- One of two pockets by which a fork truck lifts a robot of about 540 kg, one at each side.
- Tine: 100 mm wide, 45 mm high, entering level from front or rear.
- Neighbour: an upright steel plate, 314 mm long, 121 mm high and 7.94 mm thick, that carries the pocket on its outer face. Datum: the plate's lower edge.
- Two bolts hold the plate to the robot, 26 mm up; their washers reach 41 mm up, and a spanner must get to them.
- Load: half the robot, doubled for jolts, is 5.3 kN upward from the tine.
- Outdoors at times during transport, then years in a dusty cell.
- Needed: 2,000 a year.

A tine pushes up on the pocket's roof, while only one side of the pocket is held. A plain angle with a 4.76 mm roof over the plate's 314 mm would see 5,300 × 59 mm on a section modulus of 1,186 mm³, about 264 MPa. That is beyond S235. A closed box brings the floor and outer wall into play as well, so I use box section; a proof lift is still to be done.

Standard 127 × 76.2 × 4.76 mm tube leaves an opening of 117 × 67 mm, which gives the driver 17 mm sideways and 22 mm in height. At 76 mm high it can also sit above the bolt washers, with its roof about level with the plate's top.

The length equals the plate's, 314 mm, so the joint runs along the whole tube. Sawing to length is the only forming it needs. The end edges are broken by 0.3 mm, and tube and plate are galvanised together.

The model, in build123d:

```python
"""Fork tube. The origin is the tube's middle, 84.9 mm above the plate's lower edge and 63.5 mm out from its outer face; x runs along the tube, y up, z away from the plate."""

import math
from functools import cache
from build123d import *

EDGE_BREAK = 0.3  # on the cut edges that a hand meets, where the piece is too long to be tumbled
Z = Vector(0, 0, 1)


def up(z):
    return Pos(0, 0, z)


def path(circles):
    """Arcs (start, middle, end, radius) of an outline drawn anticlockwise round circles (x, y, r); a negative r curves inward."""
    normals = [math.atan2(b[1] - a[1], b[0] - a[0]) - math.acos((a[2] - b[2]) / math.dist(a[:2], b[:2])) for a, b in zip(circles, [*circles[1:], circles[0]])]
    arcs = []
    for (x, y, r), a, b in zip(circles, [normals[-1], *normals], normals):
        sweep = (b - a) % math.tau if r >= 0 else -((a - b) % math.tau)
        arcs.append((*((x + r * math.cos(t), y + r * math.sin(t)) for t in (a, a + sweep / 2, b)), r))
    return arcs


def outline(circles):
    if len(circles) == 1:
        return Wire.make_circle(circles[0][2], Plane((*circles[0][:2], 0)))
    arcs, edges = path(circles), []
    for (start, middle, end, r), following in zip(arcs, [*arcs[1:], arcs[0]]):
        edges += [*([Edge.make_three_point_arc(start, middle, end)] if r else []), Edge.make_line(end, following[0])]
    return Wire(edges)


def rounded(points, r=0):
    """The circles of an anticlockwise polygon whose corners (x, y) or (x, y, radius) are rounded."""
    circles = []
    for a, p, b in zip([points[-1], *points], points, [*points[1:], points[0]]):
        u, v = (Vector(*p[:2]) - Vector(*a[:2])).normalized(), (Vector(*b[:2]) - Vector(*p[:2])).normalized()
        radius = math.copysign(p[2] if len(p) > 2 else r, u.cross(v).Z)
        centre = Vector(*p[:2]) + Z.cross(u + v) * (radius / (1 + u.dot(v)))
        circles.append((centre.X, centre.Y, radius))
    return circles


def oblong(x0, x1, y0, y1, r=0):
    return rounded([(x0, y0), (x1, y0), (x1, y1), (x0, y1)], r)


def inset(circles, by):
    return [(x, y, r - by) for x, y, r in circles]


def prism(circles, z0, z1, on=Pos()):
    return Solid.extrude(Face(outline(circles)), Z * (z1 - z0)).moved(on * up(z0))


def break_cut_edges(t):
    """Chamfers the edges between the broad faces of the part being built and its cut faces, which are t wide; screw holes stay square."""
    cut = [f for f in faces() if 2 * f.area < t * sum(e.length for e in f.edges()) + 0.01]
    broad = {e for f in faces() if f not in cut for e in f.edges()}
    chamfer([e for f in cut for e in f.edges() if e in broad and not e.is_closed], EDGE_BREAK)


FORK_L = 314
FORK_TUBE = (127, 76.2, 4.76, 9.5)


@cache
def make_fork_tube():
    w, h, wall, r = FORK_TUBE
    section = oblong(-h / 2, h / 2, -w / 2, w / 2, r)
    with BuildPart() as part:
        add(prism(section, -FORK_L / 2, FORK_L / 2, Plane.YZ.location))
        add(prism(inset(section, wall), -FORK_L / 2, FORK_L / 2, Plane.YZ.location), mode=Mode.SUBTRACT)
        break_cut_edges(wall)
    return part.part


result = make_fork_tube()
```
